An ultrasonic range sensor must stand upright on a servo's two-armed horn and pan with it, and pupils should be able to fit it without tools. From the pan axis, the horn takes 1.7 mm tapping screws 7.5 mm to each side, and its centre screw, with a 3.2 mm head, has to stay within reach; the sensor weighs 9 g and has a board 45 x 20 mm, two round cans 16 mm across, 12 mm long and 26 mm apart, and a crystal between them that stands 3.5 mm off the board. Circuit boards begin 30 mm from the axis, and 2,000 pieces a year are wanted.

One bent sheet gives a foot for the horn and an upright for the sensor. I laser cut it from 2 mm PET and bend it hot to an inside radius of 2 mm. PET bears a lasting strain where acrylic would craze, and this piece stays sprung.

The cans themselves hold the sensor. Each goes through a 16.3 mm hole in a round lobe and rests on its lower edge. A nub at the top reaches 0.3 mm into the can's outline. A 0.4 mm slit cuts each lobe 45 degrees from the top, so the nub sits on a spring arm and presses with an estimated 3 N. The sensor slides in until its crystal meets the upright.

The foot has two 2 mm screw holes, 15 mm apart, and a 4 mm hole over the centre screw. At 49 mm wide and with the upright 7 mm ahead of the axis, the bracket swings on a radius of 25.5 mm and clears the boards.

CAD program (build123d, mm):

```python
"""Sensor bracket."""

from math import radians, sqrt, tan
from build123d import *

UP = (Align.CENTER, Align.CENTER, Align.MIN)
AHEAD = (Align.MIN, Align.CENTER, Align.CENTER)
BOTH = (-1, 1)
HORN_PITCH = 15
BRACKET_T, BRACKET_BEND, BRACKET_FRONT, BRACKET_HEEL = 2, 2, 7, 5.5
BRACKET_LOBE_R, BRACKET_NOTCH_R, EYE_RISE = 11.5, 2.5, 22
BRACKET_SCREW_D, BRACKET_ACCESS_D = 2, 4
CAN_PLAY, NUB_D, NUB_GRIP = 0.3, 3, 0.3  # each can lies in the bottom of a free hole, under a nub of the lobe
SLIT_W, SLIT_ANGLE = 0.4, 45  # a slit makes each lobe a spring arm
CAN_D = 16
CAN_PITCH = 26
BRACKET_W = CAN_PITCH + 2 * BRACKET_LOBE_R


def place(at, turn=0, z=0):
    return Pos(*at, z) * Rot(0, 0, turn)


def post(d, low, high, at=(0, 0), draft=0, mode=Mode.ADD):
    """A round from low to high, d across at low; a positive draft narrows it upward."""
    with Locations((*at, low)):
        if draft:
            Cone(d / 2, d / 2 - (high - low) * tan(radians(draft)), high - low, align=UP, mode=mode)
        else:
            Cylinder(d / 2, high - low, align=UP, mode=mode)


def bracket_face(foot):
    """The upright's outline from the height foot upward: a lobe round each transducer."""
    with BuildSketch() as face:
        with Locations((0, foot)):
            Rectangle(BRACKET_W, EYE_RISE - foot, align=UP[::2])
        with Locations([(k * CAN_PITCH / 2, EYE_RISE) for k in BOTH]):
            Circle(BRACKET_LOBE_R)
        notch = EYE_RISE + sqrt((BRACKET_LOBE_R + BRACKET_NOTCH_R) ** 2 - (CAN_PITCH / 2) ** 2)
        Polygon((-CAN_PITCH / 2, EYE_RISE - 1), (CAN_PITCH / 2, EYE_RISE - 1), (CAN_PITCH / 2, EYE_RISE), (0, notch), (-CAN_PITCH / 2, EYE_RISE), align=None)
        with Locations((0, notch)):
            Circle(BRACKET_NOTCH_R, mode=Mode.SUBTRACT)
        with Locations([(k * CAN_PITCH / 2, EYE_RISE + CAN_PLAY / 2) for k in BOTH]):
            Circle((CAN_D + CAN_PLAY) / 2, mode=Mode.SUBTRACT)
        with Locations([(k * CAN_PITCH / 2, EYE_RISE + (CAN_D + NUB_D) / 2 - NUB_GRIP) for k in BOTH]):
            Circle(NUB_D / 2)
        with Locations([place((k * CAN_PITCH / 2, EYE_RISE), 90 + k * SLIT_ANGLE) for k in BOTH]):
            Rectangle(BRACKET_LOBE_R + 0.5, SLIT_W, align=AHEAD[:2], mode=Mode.SUBTRACT)
    return face.sketch


outer = BRACKET_BEND + BRACKET_T
with BuildPart() as bracket:
    with BuildSketch(Plane.XZ):
        with Locations((outer - BRACKET_FRONT, outer)):
            Circle(outer)
            Circle(BRACKET_BEND, mode=Mode.SUBTRACT)
            Rectangle(outer, outer, align=Align.MAX, mode=Mode.INTERSECT)
        with Locations((outer - BRACKET_FRONT, 0)):
            Rectangle(BRACKET_FRONT + BRACKET_HEEL - outer, BRACKET_T, align=Align.MIN)
    extrude(amount=BRACKET_W / 2, both=True)
    extrude(Plane.YZ.offset(-BRACKET_FRONT) * bracket_face(outer), amount=BRACKET_T, dir=(1, 0, 0))
    with GridLocations(0, HORN_PITCH, 1, 2):
        Cylinder(BRACKET_SCREW_D / 2, BRACKET_T, align=UP, mode=Mode.SUBTRACT)
    post(BRACKET_ACCESS_D, 0, BRACKET_T, mode=Mode.SUBTRACT)  # reaches the horn's centre screw

result = bracket.part
```
